A robot's claw hangs on a chain and, 34 mm behind it, on two light tapes that go slack unless something pulls the rear down. Two of these pieces do that, 40 a year: they sit in an arm above the claw, 62 mm behind the chain and 39.5 mm to each side, and each must put at least 0.12 N into its tape. For the piece and the pocket that holds it there is a round space 18 mm across and 8 mm deep below the arm's top, and nothing may stand above that top. The claw only rises, falls and turns slowly, indoors.

The piece has to be heavy in a small space and nothing else. By levers about the chain, 0.12 N in a tape takes 0.12 × 34 / 62 = 0.066 N at the weight, or 6.7 g.

A steel disc 15 mm in diameter and 6.4 mm thick has 1,120 mm³ and weighs 8.8 g. It puts 0.16 N into each tape, a third more than needed. In aluminium the same disc would weigh 3 g and fail, so the material follows from the space. Brass would do too, but steel is cheaper.

The diameter leaves 1.5 mm all round for the pocket's wall and a glue gap, and the thickness leaves 1.6 mm for its floor and some air below.

It is parted from free-cutting bar and zinc-plated against rust. Both edges have a 0.4 mm chamfer, which helps it into the pocket and lets either face go up.

CAD program (FreeCAD, mm):

```python
"""Trim weight. Two of them keep the tapes taut, however the claw is turned."""

import FreeCAD as App
import Part
from FreeCAD import Vector

LEAD_IN = 0.4
WEIGHT_D = 15
WEIGHT_L = 6.4


def turned(profile):
    """Revolves a profile of radius and height about z."""
    points = [Vector(r, 0, z) for r, z in profile]
    face = Part.Face(Part.makePolygon(points + points[:1]))
    return face.revolve(Vector(0, 0, 0), Vector(0, 0, 1), 360)


# Radius and height along the weight, both ends chamfered
WEIGHT = [
    (0, 0),
    (WEIGHT_D / 2 - LEAD_IN, 0),
    (WEIGHT_D / 2, LEAD_IN),
    (WEIGHT_D / 2, WEIGHT_L - LEAD_IN),
    (WEIGHT_D / 2 - LEAD_IN, WEIGHT_L),
    (0, WEIGHT_L),
]

result = turned(WEIGHT)
Part.show(result)
```
